Behind the front wall of a heated 3D printer, a removable cover shields the back of a touch screen. The cover is open at the bottom. A fixed part on the wall has to close it there.

Heights count from the screen's middle, depths from the wall's inner face.

- Cover: 110 mm wide, about 0.1 kg. Its front band is 1 mm thick, lies at depth 23 to 24 mm and ends at height −27.8 mm.
- Screen: its glass, 4 mm thick on the wall, reaches down to −33.5 mm, lower than the cover. It is bonded in after this part is in place.
- Wall: 1.5 mm steel, powder-coated later. No screw or hole may show on the outside.
- Bed: a frame moves up and down past the cover at depth 29 mm.
- Air: up to 70 °C.

400 a year.

The glass hangs lower than the cover, so a level shelf at the cover's foot would run into it. This ledge starts at the wall at height −39 mm, 5.5 mm below the glass, and slopes up to −28 mm. There it turns level under the cover's band, with a gap of 0.2 mm.

- **Material:** 1 mm steel is enough, as the most it can carry is a 0.1 kg cover. It is laser-cut and folded twice.
- **Foot:** a flat flange, 13 mm high, lies on the wall below the slope. It is spot-welded, so there is no screw or hole on the outside, and it is powder-coated together with the wall.
- **Lip:** it reaches out to 27 mm, 3 mm past the band and 2 mm short of the bed frame. Beyond the band it is 93 mm wide; the rest of the ledge has the cover's 110 mm.

The small triangles at the two ends of the slope stay open.

CAD program (FreeCAD, mm):

```python
"""Screen ledge. It is spot-welded to the wall z = 0, closes the screen cover from below, and stands out under its band."""

import FreeCAD as App
import Part
from FreeCAD import Vector

LIGHT_SHEET = 1
SEAM_LAP = 12  # the flat of a flange that is spot-welded
SIDES = (-1, 1)  # right, left
COVER_W = 110
COVER_DEEP = 24
LEDGE_TOP, LEDGE_ROOT, LEDGE_KNEE, LEDGE_LIP = -28, -39, 20, (93, 27)  # the lip: wide, and from the wall


def slab(xs, ys, zs):
    """A box between two values on each axis."""
    return Part.makeBox(abs(xs[1] - xs[0]), abs(ys[1] - ys[0]), abs(zs[1] - zs[0]), Vector(min(xs), min(ys), min(zs)))


def folded(points, t, x):
    """The section of a bent sheet, at x: one face runs along the points (y, z), the metal lies to its left, the inside radius is t.

    All bends turn to the left.
    """
    face = [Vector(x, y, z) for y, z in points]
    ways = [(b - a).normalize() for a, b in zip(face, face[1:])]
    lefts = [Vector(0, -way.z, way.y) for way in ways]
    runs, starts, ends = [], [], []
    for r in (2 * t, t):  # outer face, inner face
        run = []
        start = face[0] + lefts[0] * (2 * t - r)
        starts.append(start)
        for p, a, b in zip(face[1:-1], lefts, lefts[1:]):
            centre = p + (a + b) * (2 * t / (1 + a.dot(b)))
            bend_start, bend_end = centre - a * r, centre - b * r
            middle = centre - (a + b).normalize() * r
            run.append(Part.LineSegment(start, bend_start).toShape())
            run.append(Part.Arc(bend_start, middle, bend_end).toShape())
            start = bend_end
        end = face[-1] + lefts[-1] * (2 * t - r)
        run.append(Part.LineSegment(start, end).toShape())
        ends.append(end)
        runs.append(run)
    outer, inner = runs
    end_edge = Part.LineSegment(ends[0], ends[1]).toShape()
    start_edge = Part.LineSegment(starts[1], starts[0]).toShape()
    return Part.Face(Part.Wire(outer + [end_edge] + inner[::-1] + [start_edge]))


t, (wide, reach) = LIGHT_SHEET, LEDGE_LIP
section = folded([(LEDGE_ROOT - SEAM_LAP - t, 0), (LEDGE_ROOT, 0), (LEDGE_TOP, LEDGE_KNEE), (LEDGE_TOP, reach)], t, -COVER_W / 2)
ledge = section.extrude(Vector(COVER_W, 0, 0))
for s in SIDES:
    ledge = ledge.cut(slab((s * wide / 2, s * COVER_W), (LEDGE_ROOT, 0), (COVER_DEEP, reach)))

result = ledge
Part.show(result)
```
